This plate joins a robot's lift drive to its crosswise beam. Positions are (back, up) in mm from the head's front and the beam's underside; "out" is from the beam's left side.

- Beam side, from 44 back: M6 threads at (54,97), (101,97), (129,97), (117,19), (132,19).
- Front web, 15.9 thick, from 125 up, flush with that side: M6 at (7.9,135), (7.9,199).
- Gearbox at (70,51), face 20.7 out: pilot 60, four M6 on a 70 circle; 2.3 kN radial, 40 Nm. Pulley: hub 36; rim 67, reaching 6.5 out.
- Idler shafts, 15 diameter, at (12,21), (12,93): 3 kN each. Their clips reach 7.4 out, their ends 19.7.
- Guard: M5 screws at (21,112), (21,155). Leads: 26 grommet at (78,135).
- Room: a cover starts 143 back, or 113 above 116 up; a cable chain ends 245 up.
- 300 yearly.

Gearbox and idlers share one belt, so their seats belong in one piece, cut in one setting. I mill it from 6061, which is light at the beam's nose and quick to machine.

The plate is 12.7 mm thick and stands on two 8 mm lands, one on the beam and one on the web. Together they put the gearbox's face 20.7 mm out. The 8 mm gap clears the idlers' clips by 0.6 mm and the pulley's rim by 1.5 mm. The beam land is cut away 72 mm wide round the 67 mm rim.

The idler seats are reamed to 15.02 mm through the full plate. The shafts end 1 mm short of its outer face: 3,000 N over 15 x 11.7 mm is 17 MPa. A 40 mm hole passes the pulley's hub. The gearbox's screws are counterbored from inside, the others from outside. The outline steps in above 107 mm to miss the cover, and ends at 210 mm, below the chain.

CAD program (CadQuery, mm):

```python
"""Left head plate. It carries the gearbox, and takes the idlers' pull in two reamed seats; one land bears on the beam, one on the web.

Y is back and Z is up, as in the brief. X = 0 is the plate's inner face, 8 mm out from the beam's side, and -X points out.
"""

import math
import cadquery as cq

PLATE_13 = 12.7
PLATE_16 = 15.88
LEAD_IN = 0.5
CLEARANCE = {3: 3.4, 4: 4.5, 5: 5.5, 6: 6.6, 8: 9, 10: 11, 16: 18}
COUNTERBORE = {4: 7.9, 5: 9.5, 6: 11, 8: 15}
PILOT_PLAY = 0.02
GEAR_80 = dict(pilot=60, circle=70, screw=6)
PILOT_L = 3
SHAFT_WAY = 40
LEDGE_T = 7
NOSE_Y = 44
HEAD_LEFT_OUTLINE = [(0, LEDGE_T), (141, LEDGE_T), (141, 107, 4), (112, 107, 8), (112, 155, 3), (68, 210, 3), (0, 210)]  # it ends below the vertical chain
LAND_H = 8  # the left plate stands off on two lands, to give the drive belt room
PULLEY_AT = (70, 51)
PULLEY_WAY = 72
HEAD_LEFT_BOLTS = [(54, 97), (101, 97), (129, 97), (132, 19), (117, 19)]
IDLER_SCREWS = [(12, 27), (12, 87)]
IDLER_OFFSET = 6  # each shaft is tapped off its centre, and stands outward of its screw
IDLERS = [(y, z + side * IDLER_OFFSET) for (y, z), side in zip(IDLER_SCREWS, (-1, 1))]
WEB_FROM = 125
WEB_LEFT_SCREWS = [(PLATE_16 / 2, 135), (PLATE_16 / 2, 199)]
HEAD_PORT, HEAD_PORT_D = (78, 135), 26
GUARD_SCREWS = [(21, 112), (21, 155)]
BEARING_6902 = (15, 28, 7, 19.2)  # bore, outside, width, inner ring
IDLER_SEAT = BEARING_6902[0] + PILOT_PLAY


def pad(points, start, end):
    """A closed (y, z) outline, extruded along X; a third number rounds that corner."""
    body = cq.Workplane("YZ", origin=(start, 0, 0)).polyline([p[:2] for p in points]).close().extrude(end - start)
    for y, z, r in (p for p in points if len(p) > 2):
        body = body.edges(cq.selectors.NearestToPointSelector(((start + end) / 2, y, z))).fillet(r)
    return body


def on_outer_face(body, points):
    """Places on the plate's outer face, at (y, z) points."""
    face = cq.Workplane("ZY", origin=(-PLATE_13, 0, 0))  # its local axes are z, y
    return body.copyWorkplane(face).pushPoints([(z, y) for y, z in points])


(back, top, r), (y, z), way = HEAD_LEFT_OUTLINE[2], PULLEY_AT, PULLEY_WAY / 2
beam_land = [(NOSE_Y, LEDGE_T), (back, LEDGE_T), (back, top, r), (NOSE_Y, top), (NOSE_Y, z + way), (y + way, z + way, 8), (y + way, z - way, 8), (NOSE_Y, z - way)]
web_top = HEAD_LEFT_OUTLINE[-1][1]
web_land = [(0, WEB_FROM), (PLATE_16, WEB_FROM), (PLATE_16, web_top), (0, web_top)]

plate = (
    pad(HEAD_LEFT_OUTLINE, -PLATE_13, 0)
    .union(pad(beam_land, 0, LAND_H))
    .union(pad(web_land, 0, LAND_H))
)

# The recess for the gearbox's pilot, the way for its shaft, and its four screws from the far side.
plate = on_outer_face(plate, [PULLEY_AT]).hole(GEAR_80["pilot"] + PILOT_PLAY, PILOT_L + 0.5)
plate = plate.faces("<X").edges(cq.selectors.RadiusNthSelector(-1)).chamfer(LEAD_IN)
plate = on_outer_face(plate, [PULLEY_AT]).hole(SHAFT_WAY)
screw, pitch = GEAR_80["screw"], GEAR_80["circle"] / math.sqrt(2)
plate = (
    plate.copyWorkplane(cq.Workplane("YZ"))
    .center(*PULLEY_AT)
    .rarray(pitch, pitch, 2, 2)
    .cboreHole(CLEARANCE[screw], COUNTERBORE[screw], screw + 0.5)
)

plate = on_outer_face(plate, HEAD_LEFT_BOLTS + WEB_LEFT_SCREWS).cboreHole(CLEARANCE[6], COUNTERBORE[6], 6 + 0.5)
plate = on_outer_face(plate, IDLERS).hole(IDLER_SEAT)
plate = on_outer_face(plate, [HEAD_PORT]).hole(HEAD_PORT_D)
plate = on_outer_face(plate, GUARD_SCREWS).hole(5)

result = plate
```
